This wall, 20 a year, keeps sludge away from a chain at the end of an auger hood. Positions are forward and up from the auger's axis: the hood's inside runs through (-66, -35), (-146, 49), (-165, 158), (-144, 181), (-106, 184), (54, 47) and (83, -1) and is open below, and posts for the end cover stand on the wall at (-135, 157), (-58, 39) and (60, 1). Measured inward from that cover, chain and hubs reach 30.5 mm and the auger's flights begin at 36 mm; the chain passes 48 mm from the auger's axis, whose 48 mm spindle turns through the wall, and a second shaft at (-102, 99), with an 87.2 mm sprocket on its inner part, is put in from the cover's side and runs on behind the wall in a tunnel that is closed to the sludge, while water must drain out.

Only 5.5 mm lies between chain and flights, so the wall has to be thin sheet: 2 mm 316, laser-cut to the hood's inside with 0.15 mm of play and welded in.

The hood is open below, so the wall brings its own floor. Three flanges folded toward the cover follow the chain round the auger, nearly 4 mm clear of it. They end 0.5 mm short of the cover, so they can't hold it off its seat, and they stiffen the sheet's free edge. The gaps between them let the bay drain, which also means that it isn't watertight.

The spindle's hole is 49.5 mm, which leaves only 0.75 mm all round for sludge to enter. The other hole is 90 mm, because the second shaft's 87.2 mm sprocket must pass through it on the way in. A smaller hole would mean fitting that sprocket inside the hood. The wide gap that it leaves round the shaft opens only into the closed tunnel, so sludge doesn't come in that way.

The model, in FreeCAD:

```python
"""Chain bay wall, in side view: x is forward and y up from the robot's own origin, so the auger's axis lies at (1270, 111); z points to the end cover."""

import math
import FreeCAD as App
import Part
from FreeCAD import Vector


def toward(angle):
    return Vector(math.cos(math.radians(angle)), math.sin(math.radians(angle)), 0)


EDGE = 0.5
WELD_PLAY = 0.3
SHEET = 2
CHAIN_12B = dict(pitch=19.05, roller=12.07, inside=11.68, plate=1.8, high=16.1, pin=5.72, pin_l=22.7)  # ISO 606
PIVOT_TUBE_D = 48
AUGER = Vector(1270, 111, 0)
JACK_TEETH = 13
END_LINKS = 28
END_SLOPE = 44
END_SLACK = 0.4
JACK = AUGER - toward(-END_SLOPE) * (CHAIN_12B["pitch"] * (END_LINKS - JACK_TEETH) / 2 - END_SLACK)
HOOD = [Vector(x, y, 0) for x, y in ((1204, 76), (1124, 160), (1105, 269), (1126, 292), (1164, 295), (1324, 158), (1353, 110), (1388, 95))]  # the inside of the hood
CORE_D = PIVOT_TUBE_D
BAY_W = 33
BAY_FLOOR = (58, -50, -112)
BAY_HOLE_D = 90
UP = Vector(0, 0, 1)


def left_of(way):
    return Vector(-way.y, way.x, 0).normalize()


def crossing(p, u, q, v):
    """Where the line through p along u meets the line through q along v."""
    return p + u * ((q - p).cross(v).z / u.cross(v).z)


def beside(points, gap):
    """The line that runs at that gap to the left of a bent line."""
    ways = [b - a for a, b in zip(points, points[1:])]
    corners = [crossing(p + left_of(u) * gap, u, p + left_of(v) * gap, v) for p, u, v in zip(points[1:], ways, ways[1:])]
    return [points[0] + left_of(ways[0]) * gap, *corners, points[-1] + left_of(ways[-1]) * gap]


def fold(p, q, height, thickness, radius):
    """The bend along a panel's edge from p to q, and the next panel, which lies to the left of that edge."""
    hinge = p + UP * (thickness + radius)
    end = Part.Face(Part.makePolygon([p, q, q + UP * thickness, p + UP * thickness, p]))
    bend = end.revolve(hinge, q - p, 90)
    inner = left_of(q - p) * radius + UP * (thickness + radius)
    outer = inner + left_of(q - p) * thickness
    foot = Part.Face(Part.makePolygon([p + inner, q + inner, q + outer, p + outer, p + inner]))
    return [bend, foot.extrude(UP * height)]


SKIRT_WAY = (HOOD[0] - HOOD[1]).normalize()
HOOD_IN = beside(HOOD, -WELD_PLAY / 2)

# Shuts the chain off from the sludge; three flanges toward +z are the bay's floor, and it drains between them
floor = [HOOD_IN[6] + (HOOD_IN[5] - HOOD_IN[6]).normalize() * 6, *[AUGER + toward(angle) * BAY_FLOOR[0] for angle in BAY_FLOOR[1:]], HOOD_IN[0] - SKIRT_WAY * 14]
rounded = HOOD_IN[1:6]
wall = Part.Face(Part.makePolygon([*rounded, *floor, rounded[0]])).extrude(UP * SHEET)
wall = wall.makeFillet(3, [e for e in wall.Edges if any((e.CenterOfMass - p - UP * (SHEET / 2)).Length < 0.01 for p in rounded)])
wall = wall.cut(Part.makeCylinder(BAY_HOLE_D / 2, SHEET, JACK))
wall = wall.cut(Part.makeCylinder((CORE_D + 1.5) / 2, SHEET, AUGER))

flanges = []
for p, q, (start, end) in zip(floor, floor[1:], ((2, 1), (1, 1), (1, 13))):
    way = (q - p).normalize()
    flanges += fold(p + way * start, q - way * end, BAY_W - SHEET - EDGE, SHEET, SHEET)

result = wall.multiFuse(flanges).removeSplitter()
Part.show(result)
```
